Design the shaft that takes a gearmotor's torque out of a dry housing into pool water. It passes 1.6 N m at most, at about 105 rpm. There are two per robot, so 20,000 a year.

Positions are in mm from the bearing's inner face, outward positive:
- Coupling disc: from -20.3 to -8.3, with a slot 4.1 wide and 4 deep across its outer end.
- Housing wall: -4.7 to 0, with a hole 15.2 across for the shaft.
- Bearing: 10 bore, 0 to 5.
- Two rubber lip seals for a 10 shaft: 5.9 to 17.9; lips 9.7 across when free.
- Plain bush: 8.3 bore, 29.5 to 39.
- Gear: 39.3 to 57, bore 8.06 with a flat 2.73 from the axis; it must not slide off.
- A cover stands at 60.5.

Bearing and seals are already in place when the shaft is fitted, and it can only come from inside the housing.

Since it goes in from inside, the shaft gets thinner outward: a 16 mm head, a 12 mm neck that stops on the bearing, a 10 mm journal and an 8 mm end. The flat and the clip groove are on the 8 mm part, so they pass 0.85 mm clear of the seals' lips. A cone 3 mm long then spreads the lips on to the journal.

The journal is ground after turning, because bearing and seals both run on it. 316 stands the pool water outside.

The head ends in a dog 4 mm wide and 4 mm long, which leaves 0.1 mm of play in the slot. The flat leaves 6.7 mm of the 8 mm part; even a round bar of that size would see only 1,600 × 16 / (π × 6.7³) = 27 MPa from 1.6 N m, far below the steel's yield. The flat lies 2.7 mm from the axis and runs to the end. The groove sits 0.1 mm beyond the gear, and the shaft ends 1 mm short of the cover.

CAD program (FreeCAD, mm):

```python
"""Drive shaft. Dog for the coupling, ground journal for bearing and seals, flat and DIN 6799 groove for the gear.
It goes in from inside the housing: flat and groove pass clear of the seals' lips, and a cone leads these on to the journal.
z = 0 is the dog's end, 12 inside the bearing's inner face, and z points outward."""

import FreeCAD as App
import Part
from FreeCAD import Vector

CENTRE_D = 2.5
SIDES = (1, -1)
FACE = 8
GEAR_X = 170
DRIVE_GEAR_HUB = 9.7
MOTOR_X = 79
COUPLING_D, DOG_W, DOG_H, COUPLING_DISC, COUPLING_PLAY = 16, 4, 4, (18, 12), 0.3  # Oldham coupling
MOTOR_HUB_X = MOTOR_X + 7
MOTOR_HUB_L = 18.4
DISC_X = MOTOR_HUB_X + MOTOR_HUB_L - DOG_H + COUPLING_PLAY
SHAFT_X = DISC_X + COUPLING_DISC[1] + COUPLING_PLAY - DOG_H
SHAFT_END, SHAFT_D, SHAFT_FLAT, SHAFT_HEAD_L, SHAFT_NECK_D, JOURNAL_D, JOURNAL_END, JOURNAL_CONE = 180.5, 8, 2.7, 6.5, 12, 10, 140, 3
BEARING_X = 121


def block(w, l, z0, z1, at=(0, 0)):
    """A block along z: w by l, centred on at, from z0 to z1."""
    return Part.makeBox(w, l, z1 - z0, Vector(at[0] - w / 2, at[1] - l / 2, z0))


DRIVE_L, DRIVE_SHOULDER = SHAFT_END - SHAFT_X, BEARING_X - SHAFT_X
DRIVE_CLIP, DRIVE_FLAT_Z = GEAR_X + FACE + 0.1, GEAR_X - DRIVE_GEAR_HUB - 0.1 - SHAFT_X


def beside_dog(z0, z1):
    """What is milled away on both sides of a coupling's dog, which lies along x."""
    return [block(COUPLING_D + 2, COUPLING_D / 2, z0, z1, (0, s * (DOG_W / 2 + COUPLING_D / 4))) for s in SIDES]


r, head, neck, journal, groove, cone = SHAFT_D / 2, COUPLING_D / 2, SHAFT_NECK_D / 2, JOURNAL_D / 2, DRIVE_CLIP - SHAFT_X, JOURNAL_END - SHAFT_X
profile = [(0, 0), (head - 0.5, 0), (head, 0.5), (head, SHAFT_HEAD_L), (neck, SHAFT_HEAD_L), (neck, DRIVE_SHOULDER), (journal - 0.2, DRIVE_SHOULDER),
           (journal - 0.2, DRIVE_SHOULDER + 0.75), (journal, DRIVE_SHOULDER + 0.75), (journal, cone), (r, cone + JOURNAL_CONE),
           (r, groove), (3, groove), (3, groove + 0.75), (r, groove + 0.75), (r, DRIVE_L - 0.5), (r - 0.5, DRIVE_L), (CENTRE_D / 2, DRIVE_L),
           (0, DRIVE_L - CENTRE_D / 2), (0, 0)]
face = Part.Face(Part.makePolygon([Vector(x, 0, z) for x, z in profile]))
shaft = face.revolve(Vector(0, 0, 0), Vector(0, 0, 1), 360)
shaft = shaft.cut([block(12, 4, DRIVE_FLAT_Z, DRIVE_L, (0, SHAFT_FLAT + 2)), *beside_dog(0, DOG_H)])

result = shaft.removeSplitter()
Part.show(result)
```
